- Job: the front face of a robotic mower's floating body. It takes knocks and passes them to the body.
- Datum: on the ground under the middle of the drive axle; x to the tail, z up.
- Body opening, half outline (y, z): (0, 136), (45, 135), (80, 130), (104, 118), (123, 94), (146.5, 40), its corners rounded to 25 mm. The skin is 3 mm thick, with its nose at x = −185; the visible face lies flush with it.
- Body bosses at (−127, ±104), undersides at z = 136, with 3.4 mm holes.
- Low body ribs at x = −112.7, y = ±129, from z = 67 up, take low hits.
- Fixed chassis: front wall at x = −131 (z = 90), to be met after 8 mm of rearward travel. Prongs out to y = ±96.8, undersides at z = 140, end a 4 mm lift. The body can also sway 3 mm to each side. The chassis rim, z = 134.7 to 140, crosses the corners at 45° through (−111, ±91).
- Load: 7.5 kg at 0.4 m/s, anywhere on the face.
- Sun, rain, stones. 40,000 a year.

The knock is ½ × 7.5 × 0.4² = 0.6 J, so the part should bend and recover. PP does that, as a black impact copolymer with UV stabiliser (plain PP would turn brittle in the sun), and injection moulding gives the face and all its stops in one shot.

The wall is 3.2 mm along x in the middle, growing to 4.9 mm at the ends, where the face slants back, and about 2 mm square to the steepest flanks of the ribs. Horizontal ribs stiffen the face and fade out toward the corners. They would lock in a mould that opens upward, so the part draws forward. Everything behind the face follows that direction: the two ears have screw slots open to the rear, and the stops are plain ribs and tubes along x, so no slide is needed.

The visible pad stands one wall forward, flush with the body, with a gap round it that grows from 0.9 mm at the low ends to 1.7 mm at the nose, because its sides taper for the draw. Two 16 mm tubes end at x = −139, 8 mm short of the chassis wall. Two heels end 0.3 mm from the body's low ribs, so a low hit pushes the body instead of twisting the ears. The ears reach in under the prongs and stop the lift at 4 mm.

The inner rear corners of the ears are bevelled by 3 mm at 45° for the sake of a corner hit: with the body swayed by 3 mm, a square corner would strike the chassis rim after 6 mm, before the tubes meet the wall. The bevel clears the rim by 0.7 mm at full travel.

CAD program (CadQuery, mm):

```python
"""Bumper."""

import math
import cadquery as cq

BODY_FLOAT = 8
BODY_LIFT = 4
BUMPER_GAP = [(0, 136), (45, 135), (80, 130), (104, 118), (123, 94), (146.5, 40)]  # (y, z)
BUMPER_PLAN = [(-182, 0), (-178, 34), (-167, 66), (-150, 97), (-131, 123), (-112, 144)]  # (x, y)
BUMPER_RIBS = [(58, 11), (66, 6), (74, 3), (82, 0), (89, -0.5), (96, 5), (102, 7), (108, 2), (114, 2), (120, 8), (126, 9), (132, 5), (138, 2), (146, 1)]  # (z, set back by)
BUMPER_FADE = [1, 0.95, 0.7, 0.3, 0, 0]
BUMPER_HEEL, BUMPER_BUTT = (-113, 129, 71), (-130.95 - BODY_FLOAT, 30, 90)  # ends of the ribs that push the body and of the tubes that then meet the chassis
RIM_Z = 140
CLEAR_D = 4.6
BUMPER_EAR_Z = RIM_Z - BODY_LIFT


def both(points):
    """Each point and its twin on the other side."""
    return [(p[0], side * p[1], *p[2:]) for p in points for side in (-1, 1)]


BUMPER_SCREWS = both([(-127, 104)])


def slope(degrees):
    return math.tan(math.radians(degrees))


def outline(points, x):
    """A closed wire at x, facing the nose, through (y, z) or (y, z, corner radius)."""
    wire = cq.Wire.makePolygon([cq.Vector(p[0], p[1], 0) for p in points], close=True)
    for y, z, radius in (p for p in points if len(p) == 3):
        corner = min(wire.Vertices(), key=lambda v: math.hypot(v.X - y, v.Y - z))
        wire = wire.fillet2D(radius, [corner])
    return wire.moved(cq.Plane(origin=(x, 0, 0), xDir=(0, -1, 0), normal=(-1, 0, 0)).location)


def post(at, root, tip, d, draft=0.6):
    """A boss or core pin along X, d across at its tip."""
    x, y, z = at
    way = math.copysign(1, tip - root)
    height = abs(tip - root)
    cone = cq.Solid.makeCone(d / 2 + height * slope(draft), d / 2, height, cq.Vector(x + root, y, z), cq.Vector(way, 0, 0))
    return cq.Workplane(obj=cone)


def rib(at, width, height, root, tip, draft=0.6):
    """A drafted wall along X, width by height at its tip."""
    x, y, z = at
    grow = 2 * abs(tip - root) * slope(draft)
    return (
        cq.Workplane("YZ", origin=(x + root, y, z))
        .rect(width + grow, height + grow)
        .workplane(offset=tip - root)
        .rect(width, height)
        .loft(ruled=True)
    )


def swept(wire, length, draft):
    """An outline drawn out toward the nose; it narrows by the draft."""
    face = cq.Face.makeFromWires(wire)
    return cq.Workplane(obj=cq.Solid.extrudeLinear(face, cq.Vector(-length, 0, 0), draft))


def bumper_gap(x):
    half = [(y, z, 25) if 0 < k < len(BUMPER_GAP) - 1 else (y, z) for k, (y, z) in enumerate(BUMPER_GAP)]
    return outline(half[::-1] + [(-p[0], *p[1:]) for p in half[1:]], x)


BUMPER_BACK, BUMPER_END, BUMPER_WALL = -100, 138, 3.2  # the plane behind the bumper's ends, and its half width there


def bumper_face(wall):
    """Level slices of the ribbed nose, lofted; the ribs fade toward the corners."""
    slices = []
    for z, back in BUMPER_RIBS:
        half = [(x + wall * (1 + (y / 190) ** 2) + back * fade, y, z) for (x, y), fade in zip(BUMPER_PLAN, BUMPER_FADE)]
        line = [cq.Vector(x, -y, z) for x, y, z in half[:0:-1]] + [cq.Vector(*p) for p in half]
        rear_x = BUMPER_BACK + 10 + wall
        rear = [line[-1], cq.Vector(rear_x, line[-1].y, z), cq.Vector(rear_x, line[0].y, z), line[0]]
        nose = cq.Edge.makeSpline(line, parameters=[float(k) for k in range(len(line))])
        slices.append(cq.Wire.assembleEdges([nose, *(cq.Edge.makeLine(a, b) for a, b in zip(rear, rear[1:]))]))
    return cq.Workplane(obj=cq.Solid.makeLoft(slices))


def bumper_pad(wall):
    """What shows of the bumper stands one wall forward, flush with the body."""
    edge = bumper_gap(BUMPER_BACK - 12).offset2D(-0.7 - wall)[0]
    return bumper_face(wall - BUMPER_WALL).intersect(swept(edge, 80, 0.8))


def bumper_outside():
    edge = [(-BUMPER_END, 60, 4), (BUMPER_END, 60, 4), (BUMPER_END, 69.5), (126, 123, 10), (105, 143.5, 10), (-105, 143.5, 10), (-126, 123, 10), (-BUMPER_END, 69.5)]
    return bumper_face(0).union(bumper_pad(0)).intersect(swept(outline(edge, BUMPER_BACK), 90, 3))


def bumper_room():
    room = bumper_face(BUMPER_WALL).union(bumper_pad(BUMPER_WALL))
    for x, y in BUMPER_SCREWS:  # slotted ears, which reach in under the prongs of the chassis
        side, ear_z = math.copysign(1, y), BUMPER_EAR_Z - 1.6
        room = room.cut(rib((x + 7, y - 3.75 * side, ear_z), 18.5, 3.07, -40, 0, 0.55))
        room = room.union(rib((x + 7, y, ear_z), CLEAR_D, 8, 1, -9.3, 1))
        bevel = [(x + 3, y - 14 * side), (x + 8, y - 14 * side), (x + 8, y - 9 * side)]  # takes 3 mm off the inner rear corner, which then clears the chassis rim in a corner hit
        room = room.union(cq.Workplane("XY", origin=(0, 0, BUMPER_EAR_Z - 5)).polyline(bevel).close().extrude(6))
    for at in both([BUMPER_HEEL]):
        room = room.cut(rib(at, 8, 2.4, -30, 0))
    for at in both([BUMPER_BUTT]):
        room = room.cut(post(at, -60, 0, 16).cut(post(at, 1, -61, 11.6)))
    return room


result = bumper_outside().cut(bumper_room())
```
